A lifting ram, welded from 250 mm square tube with 8 mm walls, runs on two profile rails, each 34 mm wide and 1800 mm long; this part goes between rail and ram. The rails lie 85 mm to each side of the ram's centre. The blocks' mounting faces on the carriage are 70.5 mm from the ram's face, and rail and block together are 55 mm high. The rail has M8 screws every 80 mm, the first 20 mm from its end, which reach 13 mm beyond it. When the carriage brakes at its drive's rated force, one block pushes the rail sideways with about 3.5 kN. The ram's face is bowed by welding, while the rail needs a true seat. Eighty a year.

An 8 mm tube wall is neither straight enough for a rail nor thick enough for 13 mm of M8 thread. A separate flat solves both.

The space left is 70.5 - 55 = 15.5 mm, so the pad is a 50 x 16 mm S235 flat, finished to 49.5 x 15.5 mm. It is sawn to 1800 mm and welded on last, clamped to a straightedge and shimmed off the tube's bow. Then 0.5 mm is ground off the seat and off one edge, which serves as the datum for aligning the rail.

There are 23 M8 holes at 80 mm pitch, tapped right through. Sideways load is held by friction: two class 8.8 screws clamp about 16 kN each, which at 0.15 holds 4.8 kN. The 49.5 mm width leaves about 8 mm beside the rail for welding and gauging.

CAD program (FreeCAD, mm):

```python
"""Z rail pad."""

import FreeCAD as App
import Part
from FreeCAD import Vector

HG35_PITCH, HG35_SCREW = 80, 8
Z_RAIL_L = 1800
SEAT_STOCK = 0.5
RAIL_PAD = (50, 16 - SEAT_STOCK)


def in_face(section, d, spots):
    """Holes in the +y face of a section at (across, along) spots, through a bar."""
    w, h = section
    return [Part.makeCylinder(d / 2, h + 2, Vector(a, h / 2 + 1, z), Vector(0, -1, 0)) for a, z in spots]


def pad(section, length, holes):
    """A bright flat under a rail or rack. It goes on the stress-relieved frame last, clamped to a straightedge and shimmed off the
    tube's bow, with short stitch welds. All seats and their datum edges are then ground in one setting; rails and racks are gauged from those."""
    # Set true and ground, not milled from a thicker bar, as no mill here takes the frames
    w, h = section
    bar = Part.makeBox(w - SEAT_STOCK, h, length, Vector(SEAT_STOCK - w / 2, -h / 2, 0))
    return bar.cut(holes)


def rail_screws(pitch, length):
    count = int((length - 30) // pitch) + 1
    return [length / 2 + pitch * (k - (count - 1) / 2) for k in range(count)]


section = RAIL_PAD
length = Z_RAIL_L

result = pad(section, length, in_face(section, HG35_SCREW, [(0, z) for z in rail_screws(HG35_PITCH, length)]))
Part.show(result)
```
